In a toy's gearbox the motor lies along a plate, and the gears' axes stand square to that plate. This gear takes the drive round the corner and passes it on.

Datum: the upper face of the gearbox plate.
- Turns on a fixed 2 mm steel pin.
- Motor pinion: 8 teeth, module 0.5, outward shift 0.3, axis level and 7.55 mm up, crossing the pin's axis. It covers radii of 5.2 to 9.8 mm; the motor shaft's tip ends 4 mm from the pin's axis. Wanted ratio: 3.
- Next wheel: 39 teeth, module 0.5, 12.4 mm away, from 0.5 to 2.7 mm up. Wanted ratio: 3.9.
- A boss of the case limits the height at 10.3 mm.
- 2,200 rpm both ways, up to 3 mN m.
- Need per year: 100,000.

The two ratios fix 24 crown teeth and a pinion of ten. Making both in one acetal moulding saves a joint and keeps them in line.

The pinion is below, 3.05 mm long, and covers the next wheel's full 2.2 mm. At 3 mN m its teeth carry 3/2.5 = 1.2 N, about 4 MPa at the root with a form factor of 0.3.

Above it is a disc of 14.1 mm across and nearly 1.3 mm thick, with the crown teeth standing on its face between radii of 5.9 and 6.9 mm. They widen outward at the root and taper toward the tip, so the mould opens straight.

The mesh pushes the crown away from the motor and tries to tip it. A 4.4 mm hub therefore carries the bore on up to 9.8 mm, past the motor shaft's tip with 1.8 mm to spare. The bore is 2.15 mm on the 2 mm pin, and the gear has 0.65 mm of room between plate and case. The motor pinion stops it sooner: with the gear down on the plate the crown's tips are 5.7 mm up and the roots of the motor pinion 6.03 mm, which leaves 0.33 mm of end play.

CAD program (CadQuery, mm):

```python
"""Crown gear. Z runs up along the pin; the plate's upper face, the datum, lies at z = PLATE_TOP = -4.8."""

import math
import cadquery as cq

MODULE, SHIFT, BACKLASH = 0.5, 0.3, 0.1
MOTOR_TEETH = 8
CROWN_TEETH = 24
PINION_TEETH = 10
PIN_RUN = 2.15
HUB_D = 4.4
PLATE_LOW = -6.8
PLATE_T = 2
MOTOR_FLATS = 15.1
PLATE_TOP = PLATE_LOW + PLATE_T
MOTOR_X = PLATE_TOP + MOTOR_FLATS / 2
DISC_LOW = -1.3
HUB_TOP = 5
CROWN_PITCH = MOTOR_X - MODULE * (MOTOR_TEETH / 2 + SHIFT)
CROWN_TOOTH = [(5.9, 0.95, 0.36), (6.9, 1.3, 0.24)]  # radius, width at the root, width at the tip


def teeth(count, start, end):
    """Involute teeth of 20 degrees, the first on +X; pinions are shifted outward."""
    pitch, alpha = MODULE * count / 2, math.radians(20)
    base, tip, root = pitch * math.cos(alpha), pitch + MODULE * (1 + 0.4 * SHIFT), pitch - MODULE * (1.25 - SHIFT)
    half = (MODULE * (math.pi / 2 + 2 * SHIFT * math.tan(alpha)) - BACKLASH / 2) / (2 * pitch) + math.tan(alpha) - alpha

    def at(r, side, k):
        """The point at radius r on one flank (side -1 or 1) of tooth k."""
        a = math.acos(min(base / max(r, base), 1))
        turn = side * (half - math.tan(a) + a) + 2 * math.pi * k / count
        return (r * math.cos(turn), r * math.sin(turn))

    middle = (base + tip) / 2
    profile = cq.Workplane("XY", origin=(0, 0, start)).moveTo(*at(base, -1, 0))
    for k in range(count):
        profile = (
            profile.threePointArc(at(middle, -1, k), at(tip, -1, k))
            .lineTo(*at(tip, 1, k))
            .threePointArc(at(middle, 1, k), at(base, 1, k))
            .lineTo(*at(root, 1, k))
            .lineTo(*at(root, -1, k + 1))
        )
        if k < count - 1:
            profile = profile.lineTo(*at(base, -1, k + 1))
    return profile.close().extrude(end - start)


def face_teeth(count, sections, root, tip):
    """Teeth that stand on a wheel's face, through sections (radius, width at the root, width at the tip)."""
    wires = [
        cq.Wire.makePolygon(
            [cq.Vector(r, -a / 2, root), cq.Vector(r, a / 2, root), cq.Vector(r, b / 2, tip), cq.Vector(r, -b / 2, tip)],
            close=True,
        )
        for r, a, b in sections
    ]
    tooth = cq.Solid.makeLoft(wires, True)
    return cq.Workplane("XY").newObject(
        [tooth.moved(cq.Location(cq.Vector(0, 0, 0), cq.Vector(0, 0, 1), k * 360 / count)) for k in range(count)]
    )


root = CROWN_PITCH - 1.25 * MODULE
disc_r = CROWN_TOOTH[1][0] + 0.15
gear = (
    cq.Workplane("XZ")
    .polyline([
        (0, PLATE_TOP + 0.15),
        (1.9, PLATE_TOP + 0.15),
        (1.9, DISC_LOW),
        (disc_r, DISC_LOW),
        (disc_r, root),
        (HUB_D / 2, root),
        (HUB_D / 2 - 0.06, HUB_TOP),
        (0, HUB_TOP),
    ])
    .close()
    .revolve(360, (0, 0), (0, 1))
    .union(teeth(PINION_TEETH, PLATE_TOP + 0.45, DISC_LOW))
    .union(face_teeth(CROWN_TEETH, CROWN_TOOTH, root, CROWN_PITCH + 0.9 * MODULE))
)

# the bore, with a lead-in at the end that goes on first
result = gear.faces("<Z").workplane().cskHole(PIN_RUN, PIN_RUN + 2 * 0.3, 90)
```
